The cap closes a spraying aircraft's 16 litre pesticide tank and is opened with wet gloves at each refill. With z = 0 at the neck's lip, the neck is 22 mm tall above the tank's deck, 86 mm in bore and 100 mm over its raised thread, which is 2.5 mm high with 6 mm pitch; a 3 mm sponge gasket on the lip is to be squeezed to 2 mm. In the middle the cap must hold a snap-in air valve with a 6 mm stem and an 18 mm hood, and below that hood a loose rubber strap ring of 12.6 mm bore and 1.5 mm thickness, whose 12 mm wide strap runs out across the cap's roof and down to the neck, and stays still while the cap turns; 1,000 are made a year, without unscrewing moulds.

Polypropylene stands up to the chemicals and is cheap to mould. A deep inside thread would need an unscrewing core, which isn't available, so I mould a plain skirt and cut the thread on the lathe. That suits 1,000 a year.

The thread's groove has a diameter of 101.2 mm, 0.6 mm clear of the neck's ridge on each side, because a large plastic neck varies in size. About 2.2 mm of wall remains behind the groove at its thinnest. The skirt is 20 mm long, so it ends 4 mm above the tank's deck.

For gloves the cap is 114 mm across its rim, with 18 ribs round the skirt. The roof has no fins, though they would help the grip: the strap crosses the roof only about 1 mm above it, so one of four fins 5 mm high would catch it within a quarter turn, and the cap needs more than a full turn to come off.

A 12 mm post in the middle has a 6 mm bore for the valve's stem, with a wider space below for its barbs. The post rises 4 mm above its boss: the strap's ring has room there, and the valve's hood keeps it on.

The model, in CadQuery:

```python
"""Filler cap. Here z = 0 is the underside of the roof, 2 mm above the neck's lip."""

import math
import cadquery as cq

FILLER_D = 100
FILLER_PITCH = 6
CAP_D = 114
FILLER_THREAD = (FILLER_D, FILLER_PITCH, 1.7, 2.5, 0.6, -16.5)
GROOVE_FLOOR, RUN_OUT = 0.3, 1.2  # of a cut closure thread, in pitches


def tan(degrees):
    return math.tan(math.radians(degrees))


def cap_bore(size):
    return size[0] + 2 * size[4]


def cap_crest(size):
    return cap_bore(size) - 2 * size[3]


def cap_groove(body, size):
    """A tank cap's deep thread with its run-out, which ends at the gasket's seat. The groove's lower flank bears on the neck's ridge."""
    _, pitch, _, depth, play, z = size
    r, half = cap_bore(size) / 2, GROOVE_FLOOR * pitch / 2
    z += half + play * tan(30) - pitch / 10 - 0.03
    wide = half + (depth + 0.3) * tan(30)
    helix = cq.Workplane(obj=cq.Wire.makeHelix(pitch, pitch, r, cq.Vector(0, 0, z)))
    turn = (
        cq.Workplane("XZ")
        .polyline([(r - depth - 0.3, z - wide), (r, z - half), (r, z + half), (r - depth - 0.3, z + wide)])
        .close()
        .sweep(helix, isFrenet=True)
        .rotate((0, 0, 0), (0, 0, 1), 20)
    )
    run_out = cq.Workplane("XY", origin=(0, 0, -SEAL_GAP)).circle(r + 0.1).extrude(-RUN_OUT * pitch)
    body = body.cut(run_out)
    for k in range(-2, 2):
        body = body.cut(turn.translate((0, 0, k * pitch)))
    return body


SEAL_GAP = 2
CAP_T = 3
CAP_SKIRT = 20
VENT_H = 8

r, out = cap_crest(FILLER_THREAD) / 2, CAP_D / 2 - 3.8
rib_outline = cq.Sketch().push([(0.1, 0)]).rect(6.2, 4.4).reset().vertices().fillet(1.5)
rib = cq.Workplane("XY").placeSketch(rib_outline).extrude(CAP_SKIRT - 3, taper=1)
ribs = (
    cq.Workplane("XY", origin=(0, 0, 2 - CAP_SKIRT))
    .polarArray(out, 0, 360, 18)
    .eachpoint(lambda loc: rib.val().moved(loc))
)

# no fins on its roof: the strap lies still across it while the cap turns
cap = (
    cq.Workplane("XZ")
    .polyline([
        (r + 0.1, 2 - CAP_SKIRT), (r + 2.8, -CAP_SKIRT), (CAP_D / 2, -CAP_SKIRT), (CAP_D / 2 - 0.1, 2.5 - CAP_SKIRT),
        (out, 3 - CAP_SKIRT), (out - 0.4, 1), (out - 2.4, CAP_T), (45, CAP_T), (44.5, CAP_T + 0.8), (42.5, CAP_T + 0.8),
        (42, CAP_T), (39, CAP_T), (38.5, CAP_T + 0.8), (36.5, CAP_T + 0.8), (36, CAP_T), (16, CAP_T), (15, CAP_T + 1),
        (6.1, CAP_T + 1), (6, VENT_H), (3, VENT_H), (3, VENT_H - 3), (3.6, VENT_H - 3), (3.8, 0), (r - 0.15, 0),
    ])
    .close()
    .revolve(360, (0, 0, 0), (0, 1, 0))
    .union(ribs)
)
cap = cap_groove(cap, FILLER_THREAD)

result = cap
```
